A toothed belt turns round an idler pulley at the lower end of a robot's slide. This part holds that pulley's bearings on the end of the rail. 900 are needed a year.

Datum: pulley axis along y, belt's middle at y = 0, x away from the rail.
- Rail's end face at x = -26, with two M5 threads at y ±20, z 7.5, and a hollow 22 wide from z -13 to 0.5.
- Two bearings, 22 outside and 6 wide, inner faces at y ±26. The shaft goes in with them from the open side.
- Belt 16 wide; its runs pass 9.3 to 12.0 above and below the axis, at up to 400 N each.
- A cap closes the part at x = 22.5, with four M4 screws at y ±31, z ±16.
- A 3 mm driver must pass along x at y 0, z 16.
- Neighbouring slides leave 76 across y; nothing may pass below z = -22.
- Dry indoor air, 10 to 35 °C.

Both belt runs pull toward the rail, up to 800 N in all, so the bearings need only open saddles on that side. I make the part a cup, open away from the rail, and the shaft drops in complete. Each saddle is 3.4 mm wide and carries 400 N: 400 / (22 × 3.4) = 5.3 MPa, low for glass-filled polyamide.

At 900 a year a simple mould pays. Walls are 3 mm, the floor 4 mm, and the inside has 0.5° of draft. The four screw bosses are cored, with seats for M4 brass inserts on the rail's side, so the screws don't cut into plastic.

The two rail holes are 8.2 mm, for steel sleeves that carry the screws' force past the floor. A 3 mm spigot enters the rail's hollow and centres the part across it, with 0.15 mm of room each side. Two windows, 19 x 5.4, pass the belt; the upper one has a 5 mm wide extension for the driver.

The model, in build123d:

```python
"""Idler housing."""

import math
from typing import NamedTuple
from build123d import *

DRAFT = 0.5  # on moulded walls
PITCH = {3: 0.5, 4: 0.7, 5: 0.8, 6: 1.0, 8: 1.25}
DRILL_POINT = 0.3  # length over diameter, at 118 degrees
DOWEL_OUT, DOWEL_ROOM, DOWEL_LEAD = 4, 0.5, 0.3  # stands out of its seat; room under it; lead-in
DOWEL_SHIFT = 0.5
GUIDE_Y = 20
GUIDE_Z = 29.5
DUCT_W, DUCT_Z = 22, (9, 22.5)  # the belt's way back
END_L, END_W, END_H, END_EDGE = 52, 74, 44, 1.5
END_WALL = 3
END_FLOOR = 4
CAP_T = 3.5
CAP_PLAY = 0.15
TIE_Y, TIE_Z, TIE_BOSS = 31, 16, 9
INSERT_D = 5.6
INSERT_L = 8
BOSS_CORE = 4.3
BUSH_D = 6
BUSH_L = 12
BUSH_SHIFT = 0.3  # the second bush's room each way in its oval seat, for the housing's shrinkage
LIMITER_D = 8
LIMITER_PLAY = 0.2
SADDLE_T = 3.4
NOTCH_W = 11.5
WINDOW_W, WINDOW_H, WINDOW_Z, SPIGOT = 19, 5.4, 10.6, 3
DRIVER_W, DRIVER_TOP = 5, 17.8  # the way of a 3 mm driver to the tension screw
BEARING_D = 22
BEARING_W = 6
BEARING_Y = 26
FLOAT = 0.2
PULLEY_Z = END_H / 2
MOUTH_X = END_L / 2 - CAP_T  # where a housing meets its cap
SPIGOT_Z = DUCT_Z[1] - PULLEY_Z - CAP_PLAY - SPIGOT / 2
TIES = [(y, z) for y in (-TIE_Y, TIE_Y) for z in (-TIE_Z, TIE_Z)]
BUSHED = [(-TIE_Y, -TIE_Z), (TIE_Y, TIE_Z)]
SIDES = (-1, 1)
ON_BASE = (Align.CENTER, Align.CENTER, Align.MIN)


class Bore(NamedTuple):
    """A hole from its mouth inward: plain, tapped (d is the thread), counterbored, countersunk, or reamed as deep as fit."""

    at: tuple
    way: tuple
    d: float
    depth: float
    thread: float = 0
    seat: tuple = ()
    sink: float = 0
    fit: float = 0

    @property
    def drill(self):
        return round(self.d - PITCH[self.d], 2) if self.thread else self.d

    @property
    def blind(self):
        return 0 < self.thread + self.fit < self.depth


def bore(holes):
    for hole in holes:
        with Locations(Plane(hole.at, z_dir=hole.way)):
            Cylinder(hole.drill / 2, hole.depth, align=ON_BASE, mode=Mode.SUBTRACT)
            if hole.thread:
                Cylinder(hole.d / 2, hole.thread, align=ON_BASE, mode=Mode.SUBTRACT)
            if hole.seat:
                Cylinder(hole.seat[0] / 2, hole.seat[1], align=ON_BASE, mode=Mode.SUBTRACT)
            if hole.sink:
                Cone(hole.sink / 2, 0, hole.sink / 2, align=ON_BASE, mode=Mode.SUBTRACT)
            if hole.fit and hole.blind:
                with Locations((0, 0, hole.depth)):
                    Cone(hole.d / 2, 0, DRILL_POINT * hole.d, align=ON_BASE, mode=Mode.SUBTRACT)


class Slot(NamedTuple):
    """The seat of a pair's second dowel, from its mouth inward. It points at the first, so their distance may scatter."""

    at: tuple
    way: tuple
    toward: tuple
    wide: float
    depth: float
    shift: float = DOWEL_SHIFT
    lead: float = DOWEL_LEAD

    @property
    def mouth(self):
        return Plane(self.at, x_dir=Vector(self.toward) - Vector(self.at), z_dir=self.way)


def slot_room(slot):
    with BuildPart() as room:
        with BuildSketch(slot.mouth):
            SlotCenterToCenter(2 * slot.shift, slot.wide)
        extrude(amount=slot.depth)
        if slot.lead:
            with BuildSketch(slot.mouth):
                SlotCenterToCenter(2 * slot.shift, slot.wide + 2 * slot.lead)
            extrude(amount=2 * slot.lead, taper=45)
    return room.part


def lean(length, angle=DRAFT):
    return length * math.tan(math.radians(angle))


def outline(points):
    """A face within these corners, whichever way round they run."""
    face = Face(Wire.make_polygon(points))
    return face if face.normal_at().Z > 0 else -face


def housing_room():
    """The inside of an end housing, from its mouth to its floor."""
    with BuildPart() as room:
        with BuildSketch(Plane.YZ.offset(MOUTH_X)):
            RectangleRounded(END_W - 2 * END_WALL, END_H - 2 * END_WALL, 1.5)
        extrude(amount=END_FLOOR + CAP_T - END_L, taper=DRAFT)
        fillet(room.faces().sort_by(Axis.X)[0].edges(), 0.8)
    return room.part


def shaft_notch(past=1):
    """Only for the housing at the driven end, whose shaft drops in through this notch. The idler housing has none."""
    wide = NOTCH_W / 2 + lean(END_L / 2, 3)
    with BuildPart() as notch:
        with BuildSketch(Plane.XZ.offset(END_W / 2 - END_WALL - 1)):
            Circle(NOTCH_W / 2)
            add(outline([(0, -NOTCH_W / 2), (END_L / 2, -wide), (END_L / 2, wide), (0, NOTCH_W / 2)]))
        extrude(amount=END_WALL + 1 + past)
    return notch.part


notched = False  # the notch and the bush seats are only for the housing at the driven end

floor = END_FLOOR - END_L / 2
middle = BEARING_Y + BEARING_W / 2
with BuildPart() as housing:
    with BuildSketch(Plane.YZ.offset(MOUTH_X)):
        RectangleRounded(END_W, END_H, END_EDGE)
    extrude(amount=CAP_T - END_L, taper=DRAFT)
    add(housing_room(), mode=Mode.SUBTRACT)
    with BuildSketch(Plane.YZ.offset(floor)):  # saddles
        with Locations((middle, 0), (-middle, 0)):
            Rectangle(SADDLE_T + 2 * lean(-floor), 2 * TIE_Z)
    extrude(amount=-floor, taper=DRAFT)
    with BuildSketch(Plane.YZ.offset(floor)):  # shoulders for the outer rings
        with Locations((middle + 3, 0), (-middle - 3, 0)):
            Rectangle(6, 2.6)
    extrude(amount=-floor - BEARING_D / 2 + 3, taper=DRAFT)
    with Locations(*[Plane((floor, y, z), z_dir=(1, 0, 0)) for y, z in TIES]):
        Cone(TIE_BOSS / 2 + lean(MOUTH_X - floor), TIE_BOSS / 2, MOUTH_X - floor, align=ON_BASE)
    with Locations(Plane.XZ):
        Cylinder(BEARING_D / 2, 2 * (BEARING_Y + BEARING_W + FLOAT), mode=Mode.SUBTRACT)
    with Locations(*[Plane((-END_L / 2, y, z), z_dir=(1, 0, 0)) for y, z in TIES]):
        Cylinder(INSERT_D / 2, INSERT_L, align=ON_BASE, mode=Mode.SUBTRACT)
    cored = END_L - CAP_T - INSERT_L
    with Locations(*[Plane((INSERT_L - END_L / 2, y, z), z_dir=(1, 0, 0)) for y, z in TIES]):
        Cone(BOSS_CORE / 2, BOSS_CORE / 2 + lean(cored), cored, align=ON_BASE, mode=Mode.SUBTRACT)
    if notched:  # a round and an oval seat for the bushes that centre the motor's bracket
        first, second = [(MOUTH_X, y, z) for y, z in BUSHED]
        deep = BUSH_L - DOWEL_OUT - CAP_T + DOWEL_ROOM
        bore([Bore(first, (-1, 0, 0), BUSH_D, deep)])
        add(slot_room(Slot(second, (-1, 0, 0), first, BUSH_D, deep, BUSH_SHIFT, lead=0)), mode=Mode.SUBTRACT)
    with BuildSketch(Plane.YZ.offset(-END_L / 2)):  # spigot in the rail's duct
        with Locations((0, SPIGOT_Z)):
            RectangleRounded(DUCT_W - 2 * CAP_PLAY, SPIGOT, 1)
    extrude(amount=-SPIGOT, taper=3)
    with BuildSketch(Plane.YZ.offset(floor)):
        with Locations((0, WINDOW_Z), (0, -WINDOW_Z)):
            RectangleRounded(WINDOW_W, WINDOW_H, 1)
        with Locations(*[(side * GUIDE_Y, GUIDE_Z - PULLEY_Z) for side in SIDES]):
            Circle((LIMITER_D + LIMITER_PLAY) / 2)
        if not notched:
            with Locations((0, WINDOW_Z)):
                RectangleRounded(DRIVER_W, DRIVER_TOP - WINDOW_Z, 1, align=(Align.CENTER, Align.MIN))
    extrude(amount=-END_FLOOR, taper=1, mode=Mode.SUBTRACT)
    if notched:
        add(shaft_notch(), mode=Mode.SUBTRACT)

result = housing.part
```
